A combat robot's gearmotor is bolted at its nose, and its round can, 96 in diameter, needs steadying from below and above at about mid-length; this piece does one side of that, and the year's robot takes eight. It stands on the flat of a 25.4 square aluminium tube with 3.2 walls that crosses under or over the can, 64.1 from the motor's axis, and the nearest cross beam is 57 along the tube from that axis. The motor weighs 5.9 kg, most of which may rest here, with more in a landing, and as the welded frame may be a millimetre or two out, the support must not force the can out of line; a self-adhesive sponge strip, 20 wide and 6 thick, is available.

The support must steady the can without placing it. I leave 4 mm between cradle and can and fill it with the 6 mm sponge, squeezed by a third, which takes up the frame's error.

The cradle has a radius of 48 + 4 = 52 and is 20 wide, like the strip. The block is rigid PVC: the strip's adhesive holds on it, and it mills easily. Under the cradle 12.1 mm of plastic remains. The hump is 68 wide and 23 high, enough for a 64° length of sponge.

Two ears, 10 thick, take blind rivets 86 apart in 4.9 holes, clear of the hump. The whole is 104 long, so its end lies 52 from the motor's axis, short of the beam at 57. A 3.5 radius where ear meets hump suits the cutter and eases the stress there. The strength in a hard landing is still to be tested.

The model, in build123d:

```python
"""Saddle. It stands on y = 0; the motor lies along z."""

from build123d import *

SIDES = (1, -1)
TUBE = 25.4
FRAME_H = 179
POST_L = FRAME_H - 2 * TUBE
RIVET_HOLE = 4.9
CAN_D = 96
PLASTIC_T = 10  # the ears; with the tube's 3.2 wall the rivets grip 13.2
SADDLE_L, SADDLE_W, SADDLE_HUMP, SADDLE_H, SADDLE_RIVETS, SADDLE_R = 104, 20, 68, 23, 86, 3.5
SADDLE_GAP = 4
SADDLE_RISE = POST_L / 2  # from the tube's face to the motor's axis


def pair(wide, about=(0, 0)):
    return [(about[0] + i * wide / 2, about[1]) for i in SIDES]


IN = (0, 1, 0)

with BuildPart() as saddle:
    with BuildSketch() as outline:
        Rectangle(SADDLE_L, PLASTIC_T, align=(Align.CENTER, Align.MIN))
        Rectangle(SADDLE_HUMP, SADDLE_H, align=(Align.CENTER, Align.MIN))
        fillet([v for v in outline.vertices() if abs(v.Y - PLASTIC_T) < 1e-6 and abs(v.X) < SADDLE_RIVETS / 2], SADDLE_R)
        with Locations((0, SADDLE_RISE)):
            Circle(CAN_D / 2 + SADDLE_GAP, mode=Mode.SUBTRACT)
    extrude(amount=SADDLE_W)
    with Locations(*[Plane((x, PLASTIC_T, SADDLE_W / 2), z_dir=IN) for x, _ in pair(SADDLE_RIVETS)]):
        Hole(RIVET_HOLE / 2, PLASTIC_T)

result = saddle.part
```
